Each reducer on our cart hangs close to the floor between two upright guard plates of S235. The plates are 20 mm thick, stand 243 mm apart inside, and end in upright edges in front of and behind the reducer. I need the piece that joins them at each end and shoves aside whatever slips under the cart's sills, which are 90 mm above the floor.

The plates' lower edge is 50 mm up, and your piece may not hang lower. At the front a motor begins 113 mm above the floor, right over it.

Worst case, the cart drives this piece against something fixed with both wheels pulling: 19 kN, level, at its middle. Four per cart makes 240 a year.

Anything that gets under a sill is less than 90 mm high, so the piece needs an upright face from the guard's lower edge to a little above that. A flat bar standing 50 mm high covers 50 to 100 mm above the floor and stays 13 mm below the motor.

Its depth along the travel comes from the push. Between the plates' middles the span is 263 mm, so 19 kN makes 19 x 263 / 4 = 1.25 kN m. With 30 mm of depth the modulus is 50 x 30² / 6 = 7500 mm³ and the stress 167 MPa, which S235 bears.

The bar is 283 mm long. It covers both plates' end edges, so the push goes straight into the plates and the welds mainly hold it in place. It is sawn from stock flat bar, with no holes.

CAD program (build123d, mm):

```python
"""Guard bar. Joins the guard plates' ends.

The origin is the bar's middle, 75 above the floor; x runs along the travel, y up and z across the cart.
"""

from build123d import *

PLATE_T = 20
GUARD_GAP = 243
GUARD_BAR = (30, 50)


def block(width, height, z0, z1, mode=Mode.ADD, points=((0, 0),), radius=0):
    """A rectangular boss or pocket between two heights."""
    with BuildSketch(Plane.XY.offset(z0)) as outline:
        with Locations(*points):
            Rectangle(width, height)
        if radius:
            fillet(outline.vertices(), radius)
    extrude(outline.sketch, z1 - z0, mode=mode)


half = GUARD_GAP / 2 + PLATE_T
with BuildPart() as bar:
    block(*GUARD_BAR, -half, half)

result = bar.part
```
